- Base and air cylinder of a light gripper, 4 to 8 bar; 600 a year.
- Datum: centre of the mounting face, z up, mm.
- Adapter: M4 screws at x ±23, y ±14; 6 mm sleeves, 2 deep, at two opposite ones: x 23, y -14 and x -23, y 14.
- Piston for a 25 bore: lands at z 2, rises to z 23.4. Its magnet's middle lies at z 5.2 on the rated bar and at 17.6 open, read by 6.25 mm round switches at the front.
- Cover: 32 across, 3.8 thick, underside at z 23.8, O-ring 29 x 1.5, under a 33 mm circlip.
- Two side plates, 18 apart, stand on z 31.5: M3 at x ±19.5, z 35; 3 mm dowels at x ±27.2, z 33.7.
- Jaw heels, radius 8, turn about x ±24.5, z 44. Open fingers reach in to x ±31.5 and down to z 23.
- M5 fittings, 10 across flats, on side or front.
- Brackets: front M3 at x ±25.5, z 24 and 29.2; sides M4 at y ±11.5, z 19.7, 4 mm dowels at z 25.

Pressure, many threads and low weight point to 6061-T6, milled from bar and hard anodised.

The cylinder opens upward, so the floor stays whole. At 2 mm it sees 0.75 × 0.8 × 12.5² / 2² = 23 MPa at 8 bar. Bore, cover seat and circlip groove share one axis; 30 degree lead-ins spare the O-rings.

The upper port sits at z 16, where a fitting's corners end at 21.8, under the open finger. The lower one, at 4.5, feeds the bore just above its floor. Its fitting's corners reach 1.3 mm below the mounting face, and the port can't rise clear, as its drilling must enter under the piston's guide ring, at z 4.8. An adapter that stands out past the body there would foul the fitting, so the adapter's designer is asked to end it flush with the body at that port, or to cut it 2 mm deep and 12 wide under the fitting, which leaves 0.7 mm. Closing air climbs a 2 mm riser to a notch under the cover. Drillings join each side port to a front port.

The switch grooves, 6.3 mm round, end at z 22.5. Above z 23.8 they would break into the cover's seat.

Two lugs, 18 wide, stand between the side plates and take their screws and dowels. They are hollowed to radius 8.2, which leaves the heels 0.2 mm. The body is 60 wide, so open fingers pass it by 1.5 mm.

The model, in CadQuery:

```python
"""Cylinder block. Origin: middle of the base."""

from math import radians, tan
import cadquery as cq

EDGE, THREAD_LEAD = 0.3, 0.2  # edge break and lead-in chamfers
DRILL_POINT = 118
PITCH = {2.5: 0.45, 3: 0.5, 4: 0.7, 5: 0.8}
TAP_DRILL = {2.5: 2.05, 3: 2.5, 4: 3.3, 5: 4.2}
TAP_RUN_OUT = 2.5  # pitches of drilled hole under a thread
REAM_STOCK, REAM_RUN_OUT = 0.4, 0.6  # a blind reamed hole is drilled so much smaller and deeper
BODY_W, BODY_D, SEAM_Z = 60, 42, 31.5
GAP = 18  # between the cheeks
SEAM_EDGE = 0.25  # chamfer along the stepped seam
LUG_X, LUG_TOP = 17, 37.2  # the two lugs that carry the cheeks
CRADLE_R = 8.2  # hollow in each lug under the jaw's heel
BORE, FLOOR = 25, 2
BORE_LEAD, SEAL_LEAD_ANGLE = 1.3, 30  # lead-in for the piston's O-ring, deeper than the notch
SEAT_D, SEAT_Z, SEAT_LEAD_D = 32, 23.8, 32.9  # seat of the cover; its lead-in is wider than the cover's O-ring
CLIP_BORE, CLIP_GROOVE_D, CLIP_GROOVE_W = 33, 34.7, 1.3  # for a circlip DIN 472 33 x 1.2; the O-ring passes without touching
PORT, PORT_DEPTH = 5, 7.5  # M5 pneumatic ports, ISO 16030, for fittings up to 10 across flats
PORT_Z = (4.5, 16)
FRONT_PORT_X = 13.5
SIDE_FEED_D, FEED_D, FEED_X = 2.2, 2, 14.5  # air drillings and where they meet
SIDE_FEED_Z, SIDE_FEED_END = (PORT_Z[0] - 0.9, PORT_Z[1]), (BORE / 2 - 1, FEED_X)  # the lower one enters under the piston's guide ring, which starts at z 4.8 on the rated bar
NOTCH_W, NOTCH_DEPTH, NOTCH_X = 3, 0.8, 14.2  # leads the riser in over the piston
SLOT_X, SLOT_TOP, SLOT_MOUTH = 4, 17.5, 5.2
SLOT_D, SLOT_AXIS, SLOT_MOUTH_DEPTH = 6.3, 4, 3.5  # round groove for short 6.25 mm magnetic switches with a side lead
SLOT_REACH = 22.5  # the groove runs on behind the front face, past the magnet's open position
BRACKET_THREAD, BRACKET_DEPTH, BRACKET_X, BRACKET_Z = 3, 4.5, 25.5, (24, 29.2)
SIDE_HOLE_Y, SIDE_THREAD_Z, SIDE_DOWEL_Z = 11.5, 19.7, 25  # for a bracket that is forked round the open finger
MOUNT_THREAD, MOUNT_DEPTH = 4, 8
SIDE_DOWEL_D, SIDE_DOWEL_DEPTH = 4, 6  # H7, for dowels ISO 8734
BASE_HOLE_X, BASE_HOLE_Y = 23, 14
SLEEVE_D, SLEEVE_DEPTH = 6, 2  # H7, for 6 h7 centring sleeves
CHEEK_THREAD = 3
CHEEK_SCREW_X = 19.5
CHEEK_SCREW_Z = 35
DOWEL_X = 27.2
DOWEL_Z = 33.7
PIVOT_X, PIVOT_Z = 24.5, 44
PIN_SEAT_D = 2.98
COVER_RIM = 3.8
CLIP_Z = SEAT_Z + COVER_RIM
SIDES = (1, -1)
BASE_HOLES = [(s * BASE_HOLE_X, t * BASE_HOLE_Y) for s in SIDES for t in SIDES]
SLEEVE_HOLES = [(s * BASE_HOLE_X, s * BASE_HOLE_Y) for s in SIDES]
BRACKET_HOLES = [(s * BRACKET_X, z) for s in SIDES for z in BRACKET_Z]
SIDE_THREADS = [(s * SIDE_HOLE_Y, SIDE_THREAD_Z) for s in SIDES]
SIDE_DOWELS = [(s * SIDE_HOLE_Y, SIDE_DOWEL_Z) for s in SIDES]
CHEEK_SCREWS = [(s * CHEEK_SCREW_X, CHEEK_SCREW_Z) for s in SIDES]
CHEEK_DOWELS = [(s * DOWEL_X, DOWEL_Z) for s in SIDES]
PIVOTS = [(s * PIVOT_X, PIVOT_Z) for s in SIDES]


def front(y):
    return cq.Plane((0, -y, 0), (1, 0, 0), (0, -1, 0))


def rear(y):
    return cq.Plane((0, y, 0), (-1, 0, 0), (0, 1, 0))


def right(x):
    return cq.Plane((x, 0, 0), (0, 1, 0), (1, 0, 0))


def left(x):
    return cq.Plane((-x, 0, 0), (0, -1, 0), (-1, 0, 0))


def under(z):
    return cq.Plane((0, 0, z), (1, 0, 0), (0, 0, -1))


def point_length(d):
    """Length of a twist drill's point."""
    return d / 2 / tan(radians(DRILL_POINT / 2))


def drilled_depth(thread, depth):
    """Depth of the tap drill under a blind thread."""
    return depth + TAP_RUN_OUT * PITCH[thread]


def turned(corners):
    """A solid of revolution about z, through corners (radius, z)."""
    return cq.Workplane("XZ").polyline(corners).close().revolve(360, (0, 0, 0), (0, 1, 0))


def hole(*steps, lead=EDGE, pointed=False):
    """A hole along -z, as steps (diameter, depth), with a chamfer at its mouth."""
    mouth = steps[0][0] / 2
    corners = [(0, 0), (mouth + lead, 0)] if lead else [(0, 0)]
    top = lead
    for d, depth in steps:
        corners += [(d / 2, -top), (d / 2, -depth)]
        top = depth
    corners.append((0, -top - pointed * point_length(steps[-1][0])))
    return turned(corners)


def tapped(thread, depth, lead=EDGE, pointed=True):
    """A blind thread with its tap drill."""
    return hole((thread, depth), (TAP_DRILL[thread], drilled_depth(thread, depth)), lead=lead, pointed=pointed)


def reamed(d, depth, pointed=False):
    """A blind reamed hole with its pilot."""
    return hole((d, depth), (d - REAM_STOCK, depth + REAM_RUN_OUT), pointed=pointed)


def placed(tool, plane, points):
    """Copies of a tool at points on a plane."""
    shape = tool.val()
    return cq.Workplane(plane).pushPoints(points).eachpoint(lambda loc: shape.moved(loc), True)


def lead_length(mouth_d, d):
    """Length of a seal's lead-in from its mouth down to the bore."""
    return (mouth_d - d) / 2 / tan(radians(SEAL_LEAD_ANGLE))


block = (
    cq.Workplane("XY")
    .box(BODY_W, BODY_D, SEAM_Z, centered=(True, True, False))
    .edges("|Z").chamfer(EDGE)
    .faces("<Z").edges().chamfer(EDGE)
)

# lugs, hollowed under the jaws
lugs = (
    cq.Workplane("XY", origin=(0, 0, SEAM_Z))
    .pushPoints([(s * (LUG_X + BODY_W / 2) / 2, 0) for s in SIDES])
    .box(BODY_W / 2 - LUG_X, GAP, LUG_TOP - SEAM_Z, centered=(True, True, False))
)
cradles = cq.Workplane("XZ").pushPoints(PIVOTS).circle(CRADLE_R).extrude(GAP, both=True)
block = block.union(lugs).cut(cradles)

# the stepped seam on both narrow sides
block = (
    block.edges()
    .filter(lambda edge: abs(edge.Center().x) > BODY_W / 2 - EDGE / 4 and edge.Center().z > SEAM_Z - EDGE)
    .chamfer(SEAM_EDGE)
)

# cylinder bore, seat of the cover and circlip groove
flare = BORE_LEAD * tan(radians(SEAL_LEAD_ANGLE))
bore, seat, mouth, groove = BORE / 2, SEAT_D / 2, CLIP_BORE / 2, CLIP_GROOVE_D / 2
block = block.cut(turned([
    (0, FLOOR), (bore, FLOOR), (bore, SEAT_Z - BORE_LEAD), (bore + flare, SEAT_Z), (seat, SEAT_Z),
    (seat, CLIP_Z - lead_length(SEAT_LEAD_D, SEAT_D)), (SEAT_LEAD_D / 2, CLIP_Z), (groove, CLIP_Z),
    (groove, CLIP_Z + CLIP_GROOVE_W), (mouth, CLIP_Z + CLIP_GROOVE_W), (mouth, SEAM_Z - EDGE), (mouth + EDGE, SEAM_Z), (0, SEAM_Z),
]))

# side ports: the lower one runs into the bore, the upper one to the riser
port = tapped(PORT, PORT_DEPTH, pointed=False)
block = block.cut(placed(port, right(BODY_W / 2), [(0, z) for z in PORT_Z]))
for z, end_x in zip(SIDE_FEED_Z, SIDE_FEED_END):
    feed = hole((SIDE_FEED_D, BODY_W / 2 - end_x), lead=0, pointed=True)
    block = block.cut(placed(feed, right(BODY_W / 2), [(0, z)]))

# front ports, drilled through to the side ports
block = block.cut(placed(port, front(BODY_D / 2), [(FRONT_PORT_X, z) for z in PORT_Z]))
feed = hole((FEED_D, BODY_D / 2), lead=0, pointed=True)
block = block.cut(placed(feed, front(BODY_D / 2), [(FEED_X, z) for z in PORT_Z]))

# riser and notch
riser = hole((FEED_D, SEAT_Z - PORT_Z[1]), lead=0, pointed=True).translate((FEED_X, 0, SEAT_Z))
notch = (
    cq.Workplane("XY", origin=(bore, 0, SEAT_Z))
    .slot2D(2 * (NOTCH_X - bore) + NOTCH_W, NOTCH_W)
    .extrude(-NOTCH_DEPTH)
)
block = block.cut(riser).cut(notch)

# sensor slots
slots = placed(hole((SLOT_D, SLOT_REACH), lead=0), under(0), [(s * SLOT_X, BODY_D / 2 - SLOT_AXIS) for s in SIDES])
slot_mouths = (
    cq.Workplane(front(BODY_D / 2))
    .pushPoints([(s * SLOT_X, 0) for s in SIDES])
    .slot2D(2 * SLOT_TOP, SLOT_MOUTH, 90)
    .extrude(-SLOT_MOUTH_DEPTH)
)
block = block.cut(slots).cut(slot_mouths)

# threads for the switch brackets
block = block.cut(placed(tapped(BRACKET_THREAD, BRACKET_DEPTH), front(BODY_D / 2), BRACKET_HOLES))

# mounting holes in both narrow sides and in the base
mount = tapped(MOUNT_THREAD, MOUNT_DEPTH)
side_dowel = reamed(SIDE_DOWEL_D, SIDE_DOWEL_DEPTH, pointed=True)
for side in (right(BODY_W / 2), left(BODY_W / 2)):
    block = block.cut(placed(mount, side, SIDE_THREADS)).cut(placed(side_dowel, side, SIDE_DOWELS))
block = block.cut(placed(mount, under(0), BASE_HOLES))
block = block.cut(placed(reamed(SLEEVE_D, SLEEVE_DEPTH), under(0), SLEEVE_HOLES))

# screws and dowels of the cheeks, through both lugs
cheek_screw = hole((CHEEK_THREAD, GAP / 2), lead=THREAD_LEAD)
cheek_dowel = hole((PIN_SEAT_D, GAP / 2))
for side in (front(GAP / 2), rear(GAP / 2)):
    block = block.cut(placed(cheek_screw, side, CHEEK_SCREWS)).cut(placed(cheek_dowel, side, CHEEK_DOWELS))

result = block
```
